The hose bends above a spray gun need a cover that comes off without tools for cleaning. The hose joints lie outside it, 15 mm and more below its lower edge. Its datum is the gun's vertical axis, with height zero at the cover's lower edge.

Inside is a shelf from 1 to 11 mm high, 83.4 mm wide, reaching from 29.7 mm in front of the axis to 48 mm behind it. There it meets an upright plate, 60 mm wide. Three 6 mm hoses come in beside that plate and rise to 50 mm. A post on the axis has a shoulder at 56.5 mm; from it an M6 stud rises to 70 mm for a hand knob, 18 mm in diameter. Paint mist strikes the front, top and sides. The head reverses at 5 m/s², and the cover must not rattle or turn. Yearly need: 100.

Mist comes from the front, top and sides, while hoses need the back open, so the cover is a hood with three walls and no floor. It is folded from one laser-cut blank of 1.5 mm DC01 and powder coated.

Outside it measures 88 x 79.2 x 58 mm. That leaves 0.8 mm round the shelf, enough to slide on after coating, yet the shelf keeps it from turning. The top's inner face rests on the post's shoulder at 56.5 mm. A single 6.6 mm hole passes the stud, and the knob clamps the sheet between them, so about twelve turns by hand free it. Coated all over, the steel would be insulated and could spark in solvent mist. A 12 mm circle round the hole is therefore masked on the underside before coating, so that bare metal rests on the earthed post.

The hoses reach 50 mm, so 6.5 mm stays free above them. The back edge ends 0.8 mm short of the upright plate, and the hoses enter beside that plate.

At each front corner, two bends would meet and tear the sheet. Each side wall's bend therefore stops short, and two narrow wings on the front panel close the corners with a 0.2 mm gap. Above the wings, though, the relief between the bends would leave a hole about 2 mm wide at each corner, which would let mist in. A 2.2 mm spot of weld therefore fills it before coating. It lies 1 mm below the outer faces, so it needs no grinding.

The model, in CadQuery:

```python
"""Head box. Top, front and sides, folded from one blank; the front has two short wings that close the corners."""

import cadquery as cq

SIDES = (-1, 1)
CLEAR = {3: 3.4, 4: 4.5, 5: 5.5, 6: 6.6}  # ISO 273 medium clearance holes
BOX_W = 88
BOX_D = 80
BOX_H = 58
BOX_T = 1.5
GUN_AHEAD = 48


def slab(xs, ys, zs):
    """A block between two values on each axis."""
    size = [abs(b - a) for a, b in (xs, ys, zs)]
    return cq.Workplane("XY").box(*size, centered=False).translate((min(xs), min(ys), min(zs)))


def across(width):
    return -width / 2, width / 2


BOX_FRONT, BOX_PLAY = GUN_AHEAD - BOX_D, 0.8
BOX_RELIEF = 2 * BOX_T + 0.2  # each wall's bend ends this far inside the next wall's face
WELD_SUNK = 1  # the corner welds lie this far below the outer faces

x = BOX_W / 2

# Top and sides
length = (BOX_FRONT + BOX_RELIEF, GUN_AHEAD - BOX_PLAY)
inside = slab(across(BOX_W - 2 * BOX_T), length, (0, BOX_H - BOX_T)).edges("|Y and >Z").fillet(BOX_T)
part = slab(across(BOX_W), length, (0, BOX_H)).edges("|Y and >Z").fillet(2 * BOX_T).cut(inside)

# Top and front
width = across(BOX_W - 2 * BOX_RELIEF)
inside = slab(width, (BOX_FRONT + BOX_T, 0), (0, BOX_H - BOX_T)).edges("|X and >Z and <Y").fillet(BOX_T)
front = slab(width, (BOX_FRONT, 0), (0, BOX_H)).edges("|X and >Z and <Y").fillet(2 * BOX_T).cut(inside)
part = part.union(front)

part = part.union(slab(across(BOX_W), (BOX_FRONT, BOX_FRONT + BOX_T), (0, BOX_H - BOX_RELIEF)))
for s in SIDES:
    part = part.union(
        slab((s * x, s * (x - BOX_T)), (BOX_FRONT + BOX_T + 0.2, BOX_FRONT + BOX_RELIEF), (0, BOX_H - BOX_RELIEF))
    )
    # A spot of weld fills the relief above each wing
    part = part.union(
        slab(
            (s * (x - BOX_RELIEF), s * (x - WELD_SUNK)),
            (BOX_FRONT + WELD_SUNK, BOX_FRONT + BOX_RELIEF),
            (BOX_H - BOX_RELIEF, BOX_H - WELD_SUNK),
        )
    )

# on the underside a 12 mm circle round it is masked from the coating, for earth
earth_hole = cq.Workplane("XY", origin=(0, 0, BOX_H)).circle(CLEAR[6] / 2).extrude(-BOX_T)
result = part.cut(earth_hole)
```
